Design the driven pulley on the gearbox input of a soil cutter.
- Drive: four banded B-section belts at 19 mm pitch, from a pulley of 180 mm pitch diameter at 2200 rpm. The input should turn at about 1,470 rpm.
- Shaft: 35 mm, with a key 10 × 8 × 50. Datum is the spacer face that the hub rests on. The belts' middle lies 41 mm outward from it, and the shaft ends at 63 mm.
- A 44 mm washer, 4 thick, under an M12 bolt head holds the pulley on. Nothing may stand out beyond the rim.
- Torque 118 N·m; the belts pull the shaft with 1.9 kN.
- A brake block wedges into the groove nearest the gearbox when the drive is released.
- A guard leaves 165 mm of radius, belts included.
- Dust and rain. 300 a year.

2200 / 1470 asks for a pitch diameter of 270, which gives 277 over the rim. Four grooves at 19 pitch make the rim 82 wide, centred on the belts.

Cast iron suits the grooves, which rub on belts and on the brake block. At 300 a year a sand casting saves turning a 277 mm billet down to a thin web. The sides of rim and hub carry draft, and a core forms the bore. Rim and hub are then turned and the keyway is broached.

The hub is 64 long. That leaves a recess of 18 inside the rim, and washer and bolt head take 11.5 of it. It also gives the 50 mm key its full length: 118 / 0.0175 = 6.7 kN on about 120 mm² is 56 MPa.

A 14 mm web joins hub and rim, with six cast windows of 50 to save iron. At least 7.5 mm of iron remains under the grooves.

The part in FreeCAD (millimetres):

```python
"""Cutter pulley."""

import math
import FreeCAD as App
import Part
from FreeCAD import Vector

KEYS = {25: (8, 7, 4), 35: (10, 8, 5), 55: (16, 10, 6)}  # DIN 6885 by shaft: width, height, depth in the shaft
GROOVE_PITCH = 19
GROOVE_TOP = 17
GROOVE_DEPTH = 15
GROOVE_ANGLE = 19
CUTTER_PULLEY_R = 138.5
CUTTER_RIBS = 4
TRAVEL_RIBS = 2
CUTTER_WEB = 14
CUTTER_WINDOWS = (6, 74, 50)


def polar(r, angle, about=(0, 0)):
    return about[0] + r * math.cos(math.radians(angle)), about[1] + r * math.sin(math.radians(angle))


def outline(points):
    """A face through points."""
    return Part.Face(Part.makePolygon(points + points[:1]))


def turned(*corners):
    """The half section of a piece about Z through corners (diameter, z), or (diameter, z, chamfer)."""
    spots, points = [Vector(c[0] / 2, 0, c[1]) for c in corners], []
    for k, corner in enumerate(corners):
        ends = (spots[k - 1], spots[(k + 1) % len(spots)]) if len(corner) > 2 else ()
        points += [spots[k] + (end - spots[k]).normalize() * corner[2] for end in ends] or [spots[k]]
    return outline(points)


def keyway(shaft):
    """The DIN 6885 keyway of a hub, on +X."""
    width, height, depth = KEYS[shaft]
    top = shaft / 2 + height - depth + 0.3
    return outline([Vector(0, -width / 2, 0), Vector(top, -width / 2, 0), Vector(top, width / 2, 0), Vector(0, width / 2, 0)])


def v_grooves(r, middle, count):
    """Corners (diameter, z) of B-section grooves, by rising z."""
    inset = GROOVE_DEPTH * math.tan(math.radians(GROOVE_ANGLE))
    shape = [(r, -GROOVE_TOP / 2), (r - GROOVE_DEPTH, inset - GROOVE_TOP / 2), (r - GROOVE_DEPTH, GROOVE_TOP / 2 - inset), (r, GROOVE_TOP / 2)]
    return [(2 * radius, middle + (k - (count - 1) / 2) * GROOVE_PITCH + z) for k in range(count) for radius, z in shape]


def web_windows(count, radius, d, web):
    """Cast windows in a wheel's web, with their draft."""
    section = turned((0, -web), (d + 2, -web), (d, 0), (d + 2, web), (0, web))
    window = section.revolve(Vector(0, 0, 0), Vector(0, 0, 1), 360)
    return [window.translated(Vector(*polar(radius, (k + 0.5) * 360 / count), 0)) for k in range(count)]


RIM_WIDTH = {ribs: ribs * GROOVE_PITCH + 6 for ribs in (CUTTER_RIBS, TRAVEL_RIBS)}
CUTTER_PULLEY_WIDTH, CUTTER_PULLEY_HUB = RIM_WIDTH[CUTTER_RIBS], 64


def cutter_pulley_web():
    """Corners of the two cast sides: from hub to rim, and from rim to hub."""
    d, width = 2 * CUTTER_PULLEY_R, CUTTER_PULLEY_WIDTH
    low, high = (width - CUTTER_WEB) / 2, (width + CUTTER_WEB) / 2
    return ([(64, 0), (67, low - 4), (75, low), (d - 56, low), (d - 48, low - 4), (d - 45, 0)],
            [(d - 45, width), (d - 48, high + 4), (d - 56, high), (75, high), (67, high + 4), (66, CUTTER_PULLEY_HUB)])


d, width, hub, (low, high) = 2 * CUTTER_PULLEY_R, CUTTER_PULLEY_WIDTH, CUTTER_PULLEY_HUB, cutter_pulley_web()
section = turned((35, 0, 1), *low, (d, 0, 1), *v_grooves(CUTTER_PULLEY_R, width / 2, CUTTER_RIBS), (d, width, 1), *high, (35, hub, 1))
pulley = section.revolve(Vector(0, 0, 0), Vector(0, 0, 1), 360)
pulley = pulley.cut([window.translated(Vector(0, 0, width / 2)) for window in web_windows(*CUTTER_WINDOWS, CUTTER_WEB)])
pulley = pulley.cut(keyway(35).extrude(Vector(0, 0, hub)))

result = pulley.removeSplitter()
Part.show(result)
```
